Design the emergency stop of a robotic mower, to be slapped with a flat hand or a shoe. Datum: roof under the centre, z 0; y along the opening.

A fixed panel lies above the roof, underside at z 7.7, outer face at z 10.2, with an opening of 51.8 × 81.8 mm and corner radii of 16.4 mm. It comes in from below and must not come out. A spring stands on the roof at the centre: 14.5 mm outside, 12.5 inside, 16 mm high at rest, giving 7 N. Two bosses, 6 mm across and 4.5 high, stand at y ±15.

The button carries a magnet, 8 × 3 mm, lower face at z 4 at rest. Sensors under the roof trip once it has sunk 1.7 mm, and this must work wherever the button is hit. Travel 4 mm, load 50 N. Full sun and rain. 20,000 a year.

A cap of 51 × 81 mm fills the opening with 0.4 mm round it and stands 8.3 mm proud, easy to find with a palm. It is moulded in red ASA, which holds its colour outdoors, with a top of 2.5 mm.

A flange of 54.6 × 84.6 mm catches 1.4 mm under the panel on each side. Its lower face rests 5.7 mm above the roof. Hit at one edge, the button rocks: that edge goes down 5.7 mm, the far edge stays up, and the middle sinks 2.8 mm, well past the 1.7 mm trip point. So it needs no guide, which could jam with dirt.

A post of 11.5 mm stands inside the spring and centres it. It holds the magnet in a pocket at its end, at z 4, and that end is also the stop: pressed 4 mm, it lands on the roof and takes the 50 N straight down. Sides drafted by 1.5° let the cap leave a plain two-plate mould.

CAD program (FreeCAD, mm):

```python
"""Stop button. It is loose enough in the panel to rock: hit at an edge, its middle still sinks 2.8, and the sensors trip at 1.7.

Here z counts from the ground: the roof, which is z 0 in the brief, lies at 180."""

import math

import FreeCAD as App
import Part
from FreeCAD import Vector

DECK_Z = 191  # level top of the panel; round the button its face lies DECK_RECESS lower
DRAFT = 1.0
LEAST_DRAFT = 0.6
PANEL_WALL = 2.5
ROOF_Z = 180
DECK_RECESS = 0.8
STOP_LENGTH = 51
STOP_WIDTH = 81
STOP_R = 16
STOP_TOP = 198.5
STOP_BEVEL = 3.5
STOP_TRAVEL = 4
STOP_FLANGE_Z = DECK_Z - DECK_RECESS - PANEL_WALL


def slope(height, draft=DRAFT):
    return abs(height) * math.tan(math.radians(draft))


def post(d, z0, z1, draft=DRAFT):
    """Round post or hole, d across at z0, that widens by the draft toward z1."""
    base = Vector(0, 0, min(z0, z1))
    if not draft:
        return Part.makeCylinder(d / 2, abs(z1 - z0), base)
    radii = [d / 2, d / 2 + slope(z1 - z0, draft)][:: 1 if z1 > z0 else -1]
    return Part.makeCone(*radii, abs(z1 - z0), base)


def rectangle(length, width, r, z):
    """Wire of a rectangle with round corners, centred on the z axis."""
    x, y = length / 2 - r, width / 2 - r
    arcs = [
        Part.makeCircle(r, Vector(cx, cy, z), Vector(0, 0, 1), 90 * i, 90 * i + 90)
        for i, (cx, cy) in enumerate([(x, y), (-x, y), (-x, -y), (x, -y)])
    ]
    edges = []
    for arc, following in zip(arcs, arcs[1:] + arcs[:1]):
        edges += [arc, Part.makeLine(arc.Vertexes[-1].Point, following.Vertexes[0].Point)]
    return Part.Wire(edges)


def drafted(length, width, r, z0, z1, draft=DRAFT):
    """A rounded rectangle at z0, widening by the draft toward z1 (narrowing, if the draft is negative)."""
    grow = slope(z1 - z0, draft)
    ends = [rectangle(length, width, r, z0), rectangle(length + 2 * grow, width + 2 * grow, r + grow, z1)]
    return Part.makeLoft(ends, True, True)


def level_edges(shape, above):
    """The level edges of a shape that lie higher than above."""
    return [
        e for e in shape.Edges
        if e.CenterOfMass.z > above and abs(e.Vertexes[0].Z - e.Vertexes[-1].Z) < 0.001
    ]


foot = STOP_FLANGE_Z - 2
button = drafted(STOP_LENGTH, STOP_WIDTH, STOP_R, STOP_FLANGE_Z, STOP_TOP, -1.5)
button = button.makeChamfer(STOP_BEVEL, level_edges(button, STOP_TOP - 0.1))
button = button.makeFillet(1.5, level_edges(button, STOP_FLANGE_Z + 1))
flange = drafted(STOP_LENGTH + 3.6, STOP_WIDTH + 3.6, STOP_R + 1.8, foot, STOP_FLANGE_Z, 0)
button = button.fuse(flange).removeSplitter()

room = drafted(STOP_LENGTH - 4.6, STOP_WIDTH - 4.6, STOP_R - 2.3, foot, STOP_TOP - 2.5, -1.5)
room = room.makeChamfer(STOP_BEVEL - 1.4, level_edges(room, STOP_TOP - 2.6))
button = button.cut(room)

# the magnet's post, inside the spring
button = button.fuse(post(11.5, ROOF_Z + STOP_TRAVEL, STOP_TOP - 2)).removeSplitter()
button = button.cut(post(7, STOP_TOP - 2.5, ROOF_Z, LEAST_DRAFT))
# magnet 8 x 3, north pole down; the other way up, the mower won't start
button = button.cut(post(8.15, ROOF_Z, ROOF_Z + STOP_TRAVEL + 3, 0))

result = button.removeSplitter()
Part.show(result)
```
